- Holds a gear rack along the side of a 7.5 m aluminium rail. Two carriers end to end hold seven butted racks.
- Datum: the rail's side face and the centre line of its 10 mm slot, which takes M6 slot nuts.
- Racks: 24 x 24 mm, each 1,005.3 mm long, teeth outward. The underside lies 8.5 mm below the slot's centre line, and the back 8.6 mm from the rail face.
- Rack screws: M6x25 from above, 125.7 mm apart, 16 mm from the rail face. They reach 8 mm below the rack.
- A pinion's tips come to 28 mm from the rail face.
- Load: 1,800 N along the rack and 705 N toward the rail.
- Steel dust.
- Quantity: 80 a year.

The racks need a straight shelf over 3,519 mm, half the run of seven. Milling an angle of that length is slow. Eighty a year use some 280 m of one section, enough to pay for an extrusion die, and the carrier is then only sawn, drilled and tapped.

The section is an angle with an 8 mm leg on the rail and a 10 mm ledge under the rack. The ledge gives the M6 screws all 8 mm of the thread they reach. It ends 24 mm from the rail face, 4 mm short of the pinion's tips.

Seven countersunk M6 screws fix the leg to the slot. Their heads must be sunk because the rack covers them. At the peak load they take 1,800 / 7 = 257 N each along the rail on average, and those nearest the pinion take more. Only friction holds the carrier along the slot. Clamped with 6 kN, at a friction of 0.15, a screw holds 900 N, so the three nearest the pinion hold 2,700 N. Powder coat protects the open faces. The ledge's top, the leg's back, the countersinks and the threads are masked, because coat there would creep and let the screws loosen, or clog the threads.

CAD program (build123d, mm):

```python
"""Rail rack carrier.

y runs along the rail, z up, and the racks' teeth look along +x. The origin is at the carrier's mid-length,
45 mm inside the rail's side face and 67.5 mm above the slot's centre line.
"""

import math
from build123d import *

PROFILE = 90
GRID = 45
FACE = PROFILE / 2
RACK_SLOT = -1.5 * GRID
MODULE = 2
PITCH = math.pi * MODULE
RACK_SIZE, RACK_TEETH = 24, 160
RACK_LENGTH = RACK_TEETH * PITCH
RACK_SCREW_PITCH = RACK_LENGTH / 8
RACK_SCREW_X = 8
X_RACKS = 7
CARRIER_LEG, CARRIER_LEDGE, CARRIER_W = 8, 10, 24
RACK_BACK, RACK_Z = FACE + CARRIER_LEG, -76
CLEARANCE = {3: 3.4, 4: 4.5, 5: 5.5, 6: 6.6, 8: 9, 10: 11, 12: 14, 16: 18}
X = Vector(1, 0, 0)
Z = Vector(0, 0, 1)
CUT = Mode.SUBTRACT
DOWNWARD = (Align.CENTER, Align.CENTER, Align.MAX)


def facing(way, points, along=None):
    """Places whose z axis is way."""
    return [Location(Plane(p, x_dir=along, z_dir=way)) for p in points]


def hole(way, points, d, depth):
    """Holes into the face that looks along way."""
    with Locations(*facing(way, points)):
        Cylinder(d / 2, depth, align=DOWNWARD, mode=CUT)


def countersunk(way, points, d, depth, head):
    hole(way, points, d, depth)
    with Locations(*facing(way, points)):
        Cone(d / 2, head / 2, (head - d) / 2, align=DOWNWARD, mode=CUT)


def outline(plane, points):
    """A sketch through points (u, v) or (u, v, corner radius)."""
    with BuildSketch(plane) as sketch:
        Polygon(*[p[:2] for p in points], align=None)
        for u, v, radius in (p for p in points if len(p) == 3 and p[2]):
            fillet(sketch.vertices().sort_by_distance((u, v))[0], radius)
    return sketch.sketch


def spread(length, step):
    """Evenly stepped places on a centred length, half a step in from each end."""
    count = round(length / step)
    return [(k - (count - 1) / 2) * step for k in range(count)]


length = X_RACKS * RACK_LENGTH / 2

bottom = RACK_Z - CARRIER_LEDGE
with BuildPart() as carrier:
    extrude(outline(Plane.XZ, [(FACE, bottom, 1), (FACE + CARRIER_W, bottom, 1), (FACE + CARRIER_W, RACK_Z, 1), (RACK_BACK, RACK_Z, 0.5),
                               (RACK_BACK, RACK_Z + RACK_SIZE, 1), (FACE, RACK_Z + RACK_SIZE, 1)]), length / 2, both=True)
    countersunk(X, [(RACK_BACK, y, RACK_SLOT) for y in spread(length, RACK_LENGTH / 2)], CLEARANCE[6], CARRIER_LEG, 2.24 * 6)
    hole(Z, [(RACK_BACK + RACK_SCREW_X, y, RACK_Z) for y in spread(length, RACK_SCREW_PITCH)], 6, CARRIER_LEDGE)

result = carrier.part
```
